Two of these stand either side of a small press, guide its crosshead and hold the bridge above down to the base. That makes 1600 a year.

Heights are from the base's top face. The base is 4 mm thick with a 10 mm hole for each. The bridge's underside is at 158, with a 12 mm seat 4 mm deep; M6 screws come through base and bridge, the lower ones with washers 18 mm wide and 1.6 mm thick that span the base's holes. A sintered bronze bush slides between them, on the left 30 mm long with a 12.02 mm bore, on the right 20 mm long with a 12.00 mm bore. Its lower end travels from 128 down to 86, where it must meet a firm stop.

The press pulls each one with 100 N, and a jammed drive can push the crosshead onto one stop with 250 N. A moving tray passes 9 mm from the axis, at heights of 31 to 43. Expect no regular greasing, and ethanol vapour. The fitter needs a way to stop the part turning while its screws are tightened.

A bronze bush that is seldom greased wants a hard, smooth, rust-free shaft. I choose 420 stainless, turned, hardened, then ground.

The guide is 11.97 mm in diameter, which gives 0.03 to 0.05 mm of play in the bushes and also enters the bridge's seat. It ends at 162, on the floor of that seat. Below 86 the diameter grows to 16 mm, and this step is the stop. Its ring of about 88 mm² carries 250 N at 3 MPa. The thicker foot still leaves 1 mm to the passing tray.

At the bottom a spigot of 9.97 mm locates the part. It is 3.5 mm long in a 4 mm base, so the screw clamps the base and doesn't bottom on the spigot. Both ends have M6 threads 12 mm deep. At 100 N the pull there is about 2.3 MPa at most, in the spigot's relief groove.

A 4 mm cross hole at height 60, below the bush's travel, takes a tommy bar.

A grinding wheel can't leave sharp inside corners at 86 and at the spigot's root. A fillet of 0.3 mm there would keep a sharp-edged bush off its stop and the foot off the base by about 0.2 mm. So each corner has a relief groove 0.2 mm deep, 2 mm wide in the guide and 1 mm wide in the spigot, which keeps 2 mm of its full diameter to locate the part. The grooves are turned with a nose radius of 0.2 mm at most, so that their own fillets stay below the ground surfaces.

The part in FreeCAD (millimetres):

```python
"""Column."""

import FreeCAD as App
import Part
from FreeCAD import Vector

FLOOR = 8
THIN = 1
BASE_T = 4
DECK = FLOOR + THIN + BASE_T
PRESS_STROKE = 42
FLOAT = 8
COLUMN_D = 12
COLUMN_PLAY = 0.03
COLUMN_FOOT_D = 16
COLUMN_THREAD = 12
BUSH_L = 30
SPIGOT_D, SPIGOT_L, PILOT_L, TOMMY_D, TOMMY_Z = 10, 3.5, 4, 4, 60
RELIEF_DEEP, RELIEF_W, SPIGOT_RELIEF_W = 0.2, 2, 1
PLATEN = (112, 76, 16)
PLATEN_Z = 103
SPACER_L = 8
HOOD_Z = PLATEN_Z + PLATEN[2] + SPACER_L
PRESSURE_T = 5
PRESSURE_Z = HOOD_Z + THIN
PRESSURE_TOP = PRESSURE_Z + PRESSURE_T
CROSSHEAD_Z = PRESSURE_TOP + FLOAT
BRIDGE_Z = CROSSHEAD_Z + BUSH_L
PITCH = {3: 0.5, 4: 0.7, 5: 0.8, 6: 1}


def tapped(size, depth, point, direction):
    """A blind metric thread from point along direction, drilled two pitches deeper."""
    thread = Part.makeCylinder(size / 2, depth, point, direction)
    drill = Part.makeCylinder((size - PITCH[size]) / 2, depth + 2 * PITCH[size], point, direction)
    return thread.fuse(drill)


def relief(diameter, width, z):
    """A ring from z upward, to cut a groove that the grinding wheel runs out into."""
    ring = Part.makeCylinder(diameter / 2, width, Vector(0, 0, z))
    core = Part.makeCylinder((diameter - COLUMN_PLAY) / 2 - RELIEF_DEEP, width, Vector(0, 0, z))
    return ring.cut(core)


SHOULDER_Z, COLUMN_L = BRIDGE_Z - BUSH_L - PRESS_STROKE, BRIDGE_Z + PILOT_L - DECK

spigot = Part.makeCylinder((SPIGOT_D - COLUMN_PLAY) / 2, SPIGOT_L, Vector(0, 0, -SPIGOT_L))
foot = Part.makeCylinder(COLUMN_FOOT_D / 2, SHOULDER_Z - DECK)
column = Part.makeCylinder((COLUMN_D - COLUMN_PLAY) / 2, COLUMN_L)
column = foot.multiFuse([spigot, column]).removeSplitter()

ends = [e for e in column.Edges
        if min(abs(e.CenterOfMass.z + SPIGOT_L), abs(e.CenterOfMass.z - COLUMN_L)) < 1e-4]
column = column.makeChamfer(0.5, ends)

# the bush and the base seat flat; turned with a nose radius of 0.2 mm at most
column = column.cut(relief(COLUMN_D, RELIEF_W, SHOULDER_Z - DECK))
column = column.cut(relief(SPIGOT_D, SPIGOT_RELIEF_W, -SPIGOT_RELIEF_W)).removeSplitter()

column = column.cut(tapped(6, COLUMN_THREAD, Vector(0, 0, COLUMN_L), Vector(0, 0, -1)))
column = column.cut(tapped(6, COLUMN_THREAD, Vector(0, 0, -SPIGOT_L), Vector(0, 0, 1)))

# a tommy bar holds it while its screws are tightened
column = column.cut(Part.makeCylinder(TOMMY_D / 2, 2 * COLUMN_FOOT_D,
                                      Vector(0, -COLUMN_FOOT_D, TOMMY_Z), Vector(0, 1, 0)))

result = column
Part.show(result)
```
